A toy Mars rover needs a bit of mock conduit on the right side of its rear body, in a bare strip about 6 mm wide between a raised grille and a step where the body widens. With the foot of the step as datum, the strip's skin is almost upright for 25 mm, then leans in at 36 degrees for another 10 mm or more; the step stands about 4 mm proud and the grille begins 5.5 mm ahead of it at the bend, and 6 mm ahead of it 10 mm higher up. Nothing loads the piece except fingers, and it should look like metal.

This is only an ornament, so it is a solid ABS rod of 1.7 mm, painted silver; at that thickness there is nothing to gain by hollowing it.

The rod runs up the strip about 2.4 mm ahead of the step, bends with the skin where it leans in, and ends in a short turn toward the grille. At the foot it turns back to the step, so the pipe seems to enter the body. Slightly fuller balls, 1.86 mm, cover the corners like fittings.

Its centre line lies 0.4 mm outside the skin at the foot, and only 0.1 mm just under the bend, where the straight run cuts the corner. The skin's shape is cut from its back, which leaves a seat 1.5 to 1.7 mm wide for cement along the whole length, and the rod stands only 1.0 to 1.25 mm proud, and the balls 1.33 mm at most, where fingers find little to pull on.

CAD program (OpenSCAD, mm):

```openscad
// Waist pipe right, in the rover's coordinates: the nose points to -x, the right side to +y, and z is up.
// The foot of the step lies at (58, 49.7, 86.5).

$fn = 96;

eps = 0.001;
FILM = 0.03;  // cement between a trim piece and its seat
// The right flank of the waist: three facets that fan out from one corner.
WAIST_CORNER = [66, 48.9, 112];
WAIST_RING = [[58, 49.7, 86.5], [7, 52.6, 80], [7.2, 52.2, 107.5], [66, 33.4, 133.4]];
PIPE_D = 1.7;
WAIST_PIPE = [[53.6, 121.4], [55.2, 121.2], [55.6, 111.6], [55.6, 89], [57, 88.4]];

// Outward normal of each facet of the flank
NORMALS = [for (i = [0 : len(WAIST_RING) - 2])
    cross(WAIST_RING[i] - WAIST_CORNER, WAIST_RING[i + 1] - WAIST_CORNER)];

// How far out the right flank lies.
function flank_y(x, z) = min([for (n = NORMALS)
    WAIST_CORNER.y - (n.x * (x - WAIST_CORNER.x) + n.z * (z - WAIST_CORNER.z)) / n.y]);

// A point on the right flank of the rear body
function flank(x, z, lift = 0) = [x, flank_y(x, z) + lift, z];

// Turns the z axis toward way.
module aim(way) {
    rotate([0, acos(way.z / norm(way)), atan2(way.y, way.x)])
        children();
}

module rod(a, b, d) {
    translate(a)
        aim(b - a)
            cylinder(d = d, h = norm(b - a));
}

module ball(at, d) {
    translate(at)
        sphere(d = d);
}

// Straight runs with a slightly fuller knuckle at each corner.
module tubing(points, d) {
    for (i = [0 : len(points) - 2])
        rod(points[i], points[i + 1], d);
    for (p = points)
        ball(p, d + 0.16);
}

// All that lies behind one facet of the flank, grown outward.
module behind(normal, grow, size = 200) {
    translate(WAIST_CORNER)
        aim(normal)
            translate([-size / 2, -size / 2, grow - size])
                cube(size);
}

module body_skin(grow = 0) {
    intersection() {
        behind(NORMALS[0], grow);
        behind(NORMALS[1], grow);
        behind(NORMALS[2], grow);
    }
}

difference() {
    tubing([for (p = WAIST_PIPE) flank(p[0], p[1], 0.4)], PIPE_D);
    body_skin(FILM);
}
```
